A tool arm hangs from a rotary joint, which needs a bracket on an upright stainless frame tube, 30 mm across. A separate cap closes round the tube's other half with two M6 screws, 44 mm apart.

Datum is the tube's axis; the joint's axis is parallel to it, 80 mm away. The joint hangs under the bracket. Its round cup, 66 mm across and 16 mm high, centres it in the bracket; a narrower dome stands above. Four M5 screws on an 84 mm circle hold it. Seen from above, one lies 13° clockwise from the line towards the tube. Midway between screws, two opposite 7 mm screw heads on the same circle, one of them 32° anticlockwise from that line, must enter the bracket and fix the angle.

Arm and 2 kg payload tip the bracket with 12 N m. Pushing ahead with 220 N, 103 mm below its middle, adds 23 N m. Sea water; 20 a year.

At twenty a year a flat bracket milled from 6061 plate does this without a casting. It is tumbled and hard anodised; that coating is all that separates it from the stainless tube, so scratches need watching.

The plate is 16 mm thick, the height of the joint's cup, which sits in a 66.2 mm hole. Around it a 100 mm disc leaves 17 mm of metal for the four M5 holes and two 7.5 mm holes that take the screw heads. A 60 mm wide neck with 10 mm fillets runs to the tube and ends in a half-round seat.

The face stops 0.5 mm short of the tube's axis, so the screws squeeze the tube before the halves meet. Two M6 screws at about 6.8 kN each keep the 16 mm high grip closed up to 13,600 × 16 / 6 = 36 N m. The worst case is 35 N m, so hard pushing with the arm is the limit here.

CAD program (build123d, mm):

```python
"""Arm clamp. The origin is on the joint's axis at the bracket's underside; z is up, and the tube's axis lies at y = 80."""

from build123d import *

X, Y, Z = Vector(1, 0, 0), Vector(0, 1, 0), Vector(0, 0, 1)
DOWN = (Align.CENTER, Align.CENTER, Align.MAX)
clamp_gap = 1
pitch_of = {2: 0.4, 3: 0.5, 4: 0.7, 5: 0.8, 6: 1, 8: 1.25, 10: 1.5, 12: 1.75}
clearance_of = {2: 2.4, 3: 3.4, 4: 4.5, 5: 5.5, 6: 6.6, 8: 9, 10: 11}
tube_d = 30
rot_d = 94
rot_pcd = 84
rot_cup_d = 66
clock_hole = 7.5
spacer_d = 100
arm_offset = 80
arm_bearing = 22
arm_stow = 35
arm_clamp_t = 16
arm_clamp_w = 60
arm_clamp_pitch = 44


def at(origin, z=Z, x=None):
    """The place whose z and x axes point these ways."""
    return Plane(origin, x_dir=x, z_dir=z).location


def ring(pcd, count, z=0, start=0, flip=False):
    """Places on a bolt circle; flipped ones look down."""
    return [Rot(0, 0, start + 360 * k / count) * Pos(pcd / 2, 0, z) * Rot(180 * flip, 0, 0) for k in range(count)]


def pair(pitch, z=0, start=0, flip=False):
    return ring(pitch, 2, z, start, flip)


def drilled(places, d, depth):
    """Plain holes down each place's z axis."""
    with Locations(*places):
        Cylinder(d / 2, depth, align=DOWN, mode=Mode.SUBTRACT)


def tapped(places, d, depth):
    """Blind threads, with the tap drill three pitches deeper."""
    drilled(places, d, depth)
    drilled(places, round(d - pitch_of[d], 1), depth + 3 * pitch_of[d])


def rotator_mount(top):
    """The holes by which a rotator hangs under a face at z = 0."""
    drilled(ring(rot_pcd, 4, top), clearance_of[5], top)
    drilled(pair(rot_pcd, top, 45), clock_hole, top)


arm_clamp_screws = [at((0, arm_offset, arm_clamp_t / 2), Y, X) * p for p in pair(arm_clamp_pitch)]
arm_turn = 90 - arm_stow + arm_bearing

with BuildPart() as part:
    with BuildSketch() as face:
        Circle(spacer_d / 2)
        Rectangle(arm_clamp_w, arm_offset - clamp_gap / 2, align=(Align.CENTER, Align.MIN))
        fillet([v for v in face.vertices() if 1 < v.Y < rot_d / 2], 10)
        Circle(rot_cup_d / 2 + 0.1, mode=Mode.SUBTRACT)
        with Locations((0, arm_offset)):
            Circle(tube_d / 2, mode=Mode.SUBTRACT)
    extrude(amount=arm_clamp_t)
    with Locations(Rot(0, 0, arm_turn)):
        rotator_mount(arm_clamp_t)
    tapped([p * Pos(0, 0, -clamp_gap / 2) for p in arm_clamp_screws], 6, 14)

result = part.part
```
